Horizontal arm that carries a wood feeder's head out from its column. All positions are from the head end.

- 0 to 89 mm: a split socket of 57.05 mm bore. The head must be able to roll in it but not slide off; a 6 mm screw tip reaches in to 27 mm from the axis at 18 mm.
- The column's clamp has a 57.03 mm bore, 204 mm long. The arm slides 426 mm through it and must not be wound out.
- A 12 mm square rack, 492 mm long, starts at 240 mm. Its back lies 26 mm under the axis. It has M4 threads in its back at 273 and 683 mm.
- Load: 810 N up and 600 N sideways together, up to 840 mm beyond the clamp's mouth.
- Dust and chips; slides by hand.
- 1,200 a year.

Both bores call for a straight 57 mm outside, so I start from drawn S355 tube, turn it and grind it. The bore is 45 mm and the length 735 mm.

The two loads combine to about 1,010 N. At the clamp's mouth 1,010 x 840 mm / 10,100 mm³ gives 84 MPa, with the rack's groove taken off the section. That is low for S355.

The rack lies in a 12.05 mm groove whose floor is 26 mm from the axis, so the groove keeps it straight and 3.5 mm of wall remains under it. Its screws sit inside the tube. An 8 mm hole in the opposite wall lets each head and its key through.

Near the head end a groove 6.6 mm wide with a 53 mm root takes the screw tip: the head rolls but cannot slide off. At 723 mm an M5 hole with a spot face takes a stop screw, which meets the clamp before the arm runs out.

The model, in CadQuery:

```python
"""Arm."""

import math
import cadquery as cq

CLEAR = {3: 3.4, 4: 4.5, 5: 5.5, 6: 6.6, 8: 9, 10: 11, 12: 13}
RUN = 0.05
TUBE_D = 57
ARM_BORE = 45
ARM_L = 735
MODULE = 1.5
RACK_W = 12
RACK_FLOOR = 26
RACK_X = 240
RACK_SCREWS = [RACK_X + tooth * math.pi * MODULE for tooth in (7, 94)]
ARM_GROOVE, ARM_STOP, STOP_SINK = (18, 6.6, 53), 723, 0.4  # keeper's groove: middle, width, root; end stop's place and seat

arm = (
    cq.Workplane("YZ")
    .circle(TUBE_D / 2)
    .extrude(ARM_L)
    .edges("%CIRCLE")
    .chamfer(1)
    .cut(cq.Workplane("YZ").circle(ARM_BORE / 2).extrude(ARM_L))
)

middle, width, root = ARM_GROOVE
arm = arm.cut(
    cq.Workplane("YZ", origin=(middle - width / 2, 0, 0))
    .circle(TUBE_D)
    .circle(root / 2)
    .extrude(width)
)

# the rack's groove
arm = arm.cut(
    cq.Workplane("XY", origin=(RACK_X + ARM_L / 2, 0, -RACK_FLOOR))
    .slot2D(ARM_L + RACK_W + RUN, RACK_W + RUN)
    .extrude(-5)
)

screws = [(x, 0) for x in RACK_SCREWS]
# way in for the rack's screws
arm = arm.cut(
    cq.Workplane("XY", origin=(0, 0, TUBE_D / 2))
    .pushPoints(screws)
    .circle(8 / 2)
    .extrude(-((TUBE_D + ARM_BORE) / 2 + 0.5))
)
arm = arm.cut(cq.Workplane("XY").pushPoints(screws).circle(CLEAR[4] / 2).extrude(-TUBE_D / 2))

stop = cq.Workplane("XZ", origin=(ARM_STOP, TUBE_D / 2, 0))
arm = arm.cut(stop.circle(9 / 2).extrude(STOP_SINK))
arm = arm.cut(stop.circle(5 / 2).extrude(10))

result = arm
```
